Design the platform that a fan motor stands on inside a ceiling air module. The datum is the motor's axis at its seat. The motor has four M5 threads on a 58 circle; with its wheel it weighs 4.4 kg, turns at 1,400 rpm and reacts with 1 Nm. A stiffening channel, 348 x 100, lies under the platform. Four upright legs, 64 wide, carry it, one on each side, centred 143 to one side of the axis. Their feet stand out 20 further than the platform, and everything must pass a 400 square hatch. A HEPA panel lies 82 below the seat, and air has to flow in between. The motor's cable, 6.7 thick, leaves along the platform and must not reach the wheel. We build 4,000 a year.

The hatch sets the size: 400 less two feet of 20 leaves 360, and I take 355, so the module passes with 2.5 a side.

It is a tray of 1 mm galvanised steel, laser cut, with four edges folded down 38. The folds stiffen the sheet and give the legs an upright face, with two 4 mm steel rivets each, 46 apart. They end 44 above the panel, which stays open for air.

The M5 screws pass up through the channel and the tray into the motor, so the channel takes the bending. Four rivets near its ends, at ±164 and ±37, tie the two together.

Two pairs of 5 mm holes, 110 and 160 from the axis, each leave a bar of sheet that takes a cable tie.

The part in build123d (millimetres):

```python
"""Fan deck."""

from build123d import *

SHEET = 0.8
LAP = 20  # reach of a rivet hole's cut, to each side of a fold's outer face
STEEL_RIVET_HOLE = 4.1
M5_HOLE = 5.5
WHEEL_R = 177.5
ROTOR_PCD = 116
STATOR_PCD = 58
DECK, DECK_FLANGE, DECK_T = 2 * WHEEL_R, 38, 1
LEG_X = 143
LEG_RIVETS = (-23, 23)
LEG_RIVET_Z = -20
MOUNT_RIVETS = [(x, y) for x in (-164, 164) for y in (-37, 37)]
DECK_TIES = (110, 160)
TIE_HOLE = 5
TIE_SPAN = 11


def turned(points, angles):
    return [tuple(Vector(point).rotate(Axis.Z, angle))[:2] for angle in angles for point in points]


DIAGONALS = (45, 135, 225, 315)
ROTOR_SCREWS, STATOR_SCREWS = (turned([(pcd / 2, 0)], DIAGONALS) for pcd in (ROTOR_PCD, STATOR_PCD))


def folded(points, t, radius=None):
    """The section of a sheet along its middle line."""
    with BuildSketch() as section:
        with BuildLine():
            FilletPolyline(*points, radius=radius or 1.5 * t)
        trace(line_width=t)
    return section.sketch


def channel(width, height, t, lip=0):
    """A section with its back on top and its legs down; the lips turn outward, or inward if negative."""
    leg = (width - t) / 2
    half = [(leg, -t / 2), (leg, -height)]
    if lip:
        half[1:] = [(leg, t / 2 - height), (width / 2 + lip, t / 2 - height)]
    return folded([(-x, y) for x, y in reversed(half)] + half, t)


def flat(width, t=SHEET):
    """Half of what stays flat between two bends."""
    return width / 2 - 2 * t


def tray(length, width, end, side, lip=0, t=SHEET):
    """A sheet with its four edges folded down."""
    with BuildPart() as pan:
        with BuildSketch(Plane.XZ):
            add(channel(length, end, t, lip))
        extrude(amount=flat(width, t), both=True)
        with BuildSketch(Plane.YZ):
            add(channel(width, side, t, lip))
        extrude(amount=flat(length, t), both=True)
    return pan.part


def holes(points, d):
    with Locations(*points):
        Hole(d / 2)


with BuildPart() as deck:
    add(tray(DECK, DECK, DECK_FLANGE, DECK_FLANGE, t=DECK_T))
    with PolarLocations(0, 4):
        with Locations(*[Location((LEG_X + x, DECK / 2, LEG_RIVET_Z), (90, 0, 0)) for x in LEG_RIVETS]):
            Hole(STEEL_RIVET_HOLE / 2, LAP)
    holes(STATOR_SCREWS, M5_HOLE)
    holes(MOUNT_RIVETS, STEEL_RIVET_HOLE)
    holes([(x, y) for x in (-TIE_SPAN / 2, TIE_SPAN / 2) for y in DECK_TIES], TIE_HOLE)  # a bar between two holes takes each cable tie

result = deck.part
```
